- Supports a thin floor panel on round cross pipes, in a rig where a 330 mm ball rolls over the floor.
- Pipe: 21.34 mm outside, horizontal, its axis 14.3 mm above the bench.
- Panel underside: 14.3 mm above the pipe's axis.
- At some positions a 3.9 mm floor screw comes down through the support into the pipe. Its line is 6.35 mm from the end face of the neighbouring pipe socket.
- It slides on from the pipe's end and must then stay put, without turning.
- Load: 84 N down on a single support.
- Nine for the one rig. Nothing may touch the bench below the pipe.

Between the pipe's top and the panel there are 14.3 − 10.67 = 3.6 mm to fill. I print a short PETG octagon, 28.6 mm across flats, with a 21.7 mm bore. Its upper flat carries the panel.

The lower side is left open as a C, which ends 5.9 mm below the axis and so stays clear of the bench. The opening is narrower than the pipe, so the clip can't drop off.

A length of 12.7 mm puts the middle 6.35 mm from each end. Pushed against the socket, the clip lines up its own hole with the floor screw, with no measuring. A second 4 mm hole, in the side, takes a screw that stops it sliding or turning. The flat measures 11.8 x 12.7 mm, so 84 N makes about 0.6 MPa. It prints with the C upright, on a brim because it is small.

The part in FreeCAD (millimetres):

```python
"""Floor clip. Fills the room between cross pipe and floor panel, under each floor screw and under the ball's path.

The pipe's axis is z, and x points up to the panel; the origin is on the axis, at the middle of the clip's length.
"""

import math
import FreeCAD as App
import Part
from FreeCAD import Vector

OCTAGON = 28.6
HALF = OCTAGON / 2
FLAT = HALF * math.tan(math.radians(22.5))  # half the width of one face
SOCKET_D = 21.7
HOLE_D = 4
LEAD_IN = 0.6
CLIP_LENGTH = 12.7


def radial(along, angle, radius):
    """A place on the side of something that lies along z, its own z pointing outward."""
    turn = App.Placement(Vector(0, 0, along), App.Rotation(Vector(0, 0, 1), angle))
    return turn * App.Placement(Vector(radius, 0, 0), App.Rotation(Vector(0, 1, 0), 90))


def open_octagon(z):
    """The octagon less its three faces toward -x: bored, it is a C that slides on from the pipe's end."""
    points = [(-FLAT, -HALF), (FLAT, -HALF), (HALF, -FLAT), (HALF, FLAT), (FLAT, HALF), (-FLAT, HALF)]
    return Part.Face(Part.makePolygon([Vector(x, y, z) for x, y in points + points[:1]]))


def cut_bore(body, mouth, d, depth, through=False):
    """A bore along the z of its mouth, with a lead-in at each open end."""
    bore = Part.makeCylinder(d / 2, depth)
    bore.Placement = mouth
    body = body.cut(bore)
    mouths = [mouth]
    if through:
        mouths.append(mouth * App.Placement(Vector(0, 0, depth), App.Rotation(Vector(1, 0, 0), 180)))
    for place in mouths:
        lead_in = Part.makeCone(d / 2 + LEAD_IN, d / 2, LEAD_IN)
        lead_in.Placement = place
        body = body.cut(lead_in)
    return body


def cut_screw_holes(body, frame, stations, angles):
    """Rows of screw holes through the walls round the z of frame."""
    for h in stations:
        for a in angles:
            hole = Part.makeCylinder(HOLE_D / 2, HALF / 2 + 1)
            hole.Placement = frame * radial(h, a, HALF / 2)
            body = body.cut(hole)
    return body


clip = open_octagon(-CLIP_LENGTH / 2).extrude(Vector(0, 0, CLIP_LENGTH))
# turned half round, so that the bore's seam falls in the opening of the C
mouth = App.Placement(Vector(0, 0, -CLIP_LENGTH / 2), App.Rotation(Vector(0, 0, 1), 180))
clip = cut_bore(clip, mouth, SOCKET_D, CLIP_LENGTH, through=True)
clip = cut_screw_holes(clip, App.Placement(), (0,), (0, 90))

result = clip.removeSplitter()
Part.show(result)
```
